Round the keys and display of a laboratory instrument lies a thin facing sheet, which hides the rim of the display opening and gives a clear window a flat seat. It sits in a console recess 0.5 mm deep, 174 mm wide and 131.7 mm long; from a point 0.1 mm in front of the middle of the recess's rear edge, with x to the user's left and y toward the user, the console's display opening of 131 x 38 mm is centred at y 31.5 mm and must show a field of 130 x 37 mm, and the window covers y 0 to 63 mm. Caps of 15 x 7 mm move through it at x 0, ±26.3 and ±52.6 on y 71.5, at x 0 and ±26.3 on y 87, 99, 111 and 123, and at (69, 111), with four of 7 x 7 mm set 12 mm round (-61, 111); gloved fingers press them, 70% ethanol wipes the surface, and 3,000 sheets are needed a year.

A flat sheet with 23 openings is a job for a steel-rule die: one stroke cuts the outline and every hole, and the die is cheap enough for 3,000 a year. The material is polycarbonate film, fixed with adhesive.

Its 0.5 mm thickness, made up of 0.375 mm of film and 0.125 mm of adhesive, equals the recess's depth, so the surface is flush and a cloth doesn't catch the edge. The width of 173.4 mm leaves 0.3 mm on each side, and the length of 131.1 mm leaves 0.3 mm at each end. A steel-rule die holds about ±0.25 mm, so at a length of 131.5 mm, with only 0.1 mm at each end, the longest sheets would be 0.05 mm too long for the recess and wouldn't lie flat. The window overhangs the sheet's rear edge by 0.2 mm and lies flat on the rest.

The display opening is 130 x 37 mm. It overlaps the console's larger opening by 0.5 mm all round, which hides the moulded rim and takes up small errors in placing.

Key openings are 15.8 x 7.8 mm and 7.8 x 7.8 mm, so each cap has 0.4 mm all round. A sheet pushed against one side or end of the recess lies 0.3 mm off, and with the die's 0.25 mm an opening could be 0.55 mm out and rub on its cap. The sheet must therefore be laid with its key openings in line with the console's, which are the same size, before the caps go on; the die's 0.25 mm then still leaves 0.15 mm. The narrowest strip left, between the rows of keys, is 4.2 mm wide and holds together while the sheet is peeled and laid. Corners are rounded, at 1.9 mm for the keys and 1.5 mm for the display.

CAD program (FreeCAD, mm):

```python
"""Overlay."""

import FreeCAD as App
import Part
from FreeCAD import Vector

GAP = 0.3
DESK_HALF = 87
RECESS_Y = -0.1, 131.6  # the ends of the console's recess
OVERLAY_T = 0.5
VIEW_W, VIEW_L, VIEW_Y = 130, 37, 31.5
KEY_W = 15
KEY_L = 7
KEY_PITCH = 26.3
KEY_ROWS = (87, 99, 111, 123)
SOFT_KEY_Y = 71.5
KEYS = [(k * KEY_PITCH, SOFT_KEY_Y) for k in (2, 1, 0, -1, -2)] + [(k * KEY_PITCH, y) for y in KEY_ROWS for k in (1, 0, -1)] + [(69, KEY_ROWS[2])]
ARROWS = [(-61 + dx, KEY_ROWS[2] + dy) for dx, dy in ((0, -12), (12, 0), (-12, 0), (0, 12))]


def patch(x0, x1, y0, y1, r):
    box = Part.makeBox(x1 - x0, y1 - y0, OVERLAY_T, Vector(x0, y0, 0))
    corners = [e for e in box.Edges if e.BoundBox.ZLength > OVERLAY_T / 2]
    return box.makeFillet(r, corners)


def pads(w, l, r, at):
    pad = patch(-w / 2, w / 2, -l / 2, l / 2, r)
    return [pad.translated(Vector(x, y, 0)) for x, y in at]


def key_holes():
    return pads(KEY_W + 0.8, KEY_L + 0.8, 1.9, KEYS) + pads(KEY_L + 0.8, KEY_L + 0.8, 1.9, ARROWS)


overlay = patch(GAP - DESK_HALF, DESK_HALF - GAP, RECESS_Y[0] + GAP, RECESS_Y[1] - GAP, 0.5)
result = overlay.cut(key_holes() + pads(VIEW_W, VIEW_L, 1.5, [(0, VIEW_Y)]))
Part.show(result)
```
